Please design a see-through splash guard that hangs across a sample chamber, between the plate being treated and the user. It stays upright in use, and folds 90° toward the user when the magnet head is changed.

Its hinge axis is the datum. The chamber walls are 329 mm apart and 1.52 mm thick, each with a 12.67 mm hole on the axis. On each wall sits a stop block, 15.875 mm wide and 12.7 mm deep. Its front face is 1.5 mm behind the axis and its underside 1.5 mm above. Each block has an M3 thread 28 mm above the axis and 11.94 mm from the wall.

Combs pass beneath, up to 13.2 mm below the axis; within 17 mm of each wall only plates pass, 20 mm below. Lamp sockets begin 86 mm above. It meets UV-C light, 70% ethanol and 20 g shocks. Yearly need: 1,000.

Hinge, stops and screen can all be one flat outline, so the guard is laser-cut from 3 mm PET. PET stays clear under ethanol; long exposure to the lamp has to be tested.

- **Hinge.** A 12 mm wide journal at each end passes through the wall. At 12.37 mm across its corners, it turns in the hole with 0.3 mm of play. The roots have round reliefs.
- **Screen.** It is 328 mm wide, which leaves 0.5 mm at each wall. It reaches from 8 mm below the axis to 78 mm above, so it clears combs by 5 mm and sockets by 8 mm.
- **Stops.** A tail at each end reaches 15 mm below the axis. Folded, it lies under the block and holds the guard level. The tails are 14.9 mm wide and stay beside the walls, because the combs would hit them further in.

Two 3.4 mm holes take the screws that keep it upright.

CAD program (OpenSCAD, mm):

```openscad
// Guard, drawn lying flat: the hinge axis runs along x at y = 0, z = 1.5; the screen's top is toward +y, the user toward +z.
// WALL_X counts from the instrument's middle; GUARD_Z, GUARD_PIVOT and GUARD_SCREW_Z are heights above the bench.

$fn = 96;

CLEAR_3 = 3.4;

WALL_X = [-189, 140];
GUARD_T = 3;
GUARD_Z = [184, 270];
GUARD_SCREW_Z = 220;
// its journals, and the tails that stop it under the blocks when it is folded
GUARD_PIVOT = 192;
GUARD_TAB = 12;
GUARD_TAIL = 15;
GUARD_BLOCK = [15.875, 12.7, 32];
GUARD_SCREW_IN = 4;
GUARD_BLOCK_X = [WALL_X[0] + GUARD_BLOCK[0] / 2, WALL_X[1] - GUARD_BLOCK[0] / 2];
GUARD_SCREW_X = [GUARD_BLOCK_X[0] + GUARD_SCREW_IN, GUARD_BLOCK_X[1] - GUARD_SCREW_IN];

mid = (WALL_X[0] + WALL_X[1]) / 2;
span = WALL_X[1] - WALL_X[0];

module rounded_rectangle(w, h, r) {
    offset(r = r)
        square([w - 2 * r, h - 2 * r], center = true);
}

module guard() {
    linear_extrude(GUARD_T)
        difference() {
            union() {
                translate([mid, (GUARD_Z[0] + GUARD_Z[1]) / 2 - GUARD_PIVOT])
                    rounded_rectangle(span - 1, GUARD_Z[1] - GUARD_Z[0], 3);
                for (x = GUARD_BLOCK_X)
                    translate([x, 0])
                        rounded_rectangle(GUARD_BLOCK[0] - 1, 2 * GUARD_TAIL, 3);
                // the two journals, relieved at their roots
                translate([mid, 0])
                    square([span + 9, GUARD_TAB], center = true);
            }
            for (sx = [-1, 1], sy = [-1, 1])
                translate([mid + sx * (span - 1) / 2, sy * (GUARD_TAB + GUARD_T) / 2])
                    circle(d = GUARD_T);
            for (x = GUARD_SCREW_X)
                translate([x, GUARD_SCREW_Z - GUARD_PIVOT])
                    circle(d = CLEAR_3);
        }
}

guard();
```
